A dial gauge stands on the roof of a vacuum chamber. It needs a permanent threaded port.

- Roof: 4.76 mm mild steel with a 16.4 mm hole, within reach from both sides.
- Gauge stem: G1/4 male, 11 mm long, then a pilot 5 mm in diameter and 2 mm long. It seals at its end on a flat copper washer, 5.2 x 9.5 x 1.5 mm.
- Directly above the stem is a 14 mm square for the spanner, of which 5 mm are free below the round case. The spanner must get onto the square.
- The joint must hold a rough vacuum, with no crevice on the vacuum side.
- The thread must stay true however the port is fixed.
- The thread and the bore stay unpainted. The bore meets resin vapour; the thread, outside the washer, meets room air.

One per chamber, 100 a year.

Unpainted, the thread and the bore would rust in mild steel, so I turn the socket from 304 bar, which also welds to the roof.

A 16 mm spigot goes through the hole, and the 19 mm body above it rests on the roof. The spigot ends 5.2 mm below the plate, which gives the weld a corner to fill on the vacuum side. That bead lies more than 10 mm below the thread, out of the worst heat.

The G1/4 hole is 11.5 mm deep with a flat floor, where the copper washer seals. A 2.5 mm relief lets the thread run out before the seat. From there a 5.5 mm bore leads down and takes the stem's pilot.

The body stands 18.5 mm above the roof. With the washer in, the stem goes 10 mm deep, and the gauge's square stays 1 mm clear above the socket, free for the spanner.

The part in CadQuery (millimetres):

```python
"""Gauge socket. The origin is the middle of its top face; the roof's outer face is at z = -18.5."""

import cadquery as cq

RELIEF, RELIEF_OVER = 2.5, 0.4  # thread reliefs: width, and diameter over the thread
EDGE_BREAK = 0.4
G14 = 13.16
SOCKET_D, SOCKET_HEIGHT = 19, 18.5  # a little low, so that a spanner gets onto the gauge's square
SOCKET_SPIGOT, SOCKET_INSIDE, SOCKET_DEPTH, SOCKET_BORE = 16, 10, 11.5, 5.5

relief = (
    cq.Workplane("XY", origin=(0, 0, -SOCKET_DEPTH))
    .circle((G14 + RELIEF_OVER) / 2)
    .extrude(RELIEF)
)

socket = (
    cq.Workplane("XY")
    .circle(SOCKET_D / 2)
    .extrude(-SOCKET_HEIGHT)
    .faces(">Z")
    .edges()
    .chamfer(EDGE_BREAK)
    .faces("<Z")
    .workplane()
    .circle(SOCKET_SPIGOT / 2)
    .extrude(SOCKET_INSIDE)
    .faces(">Z")
    .workplane()
    .cboreHole(SOCKET_BORE, G14, SOCKET_DEPTH)
    .cut(relief)
)

result = socket
```
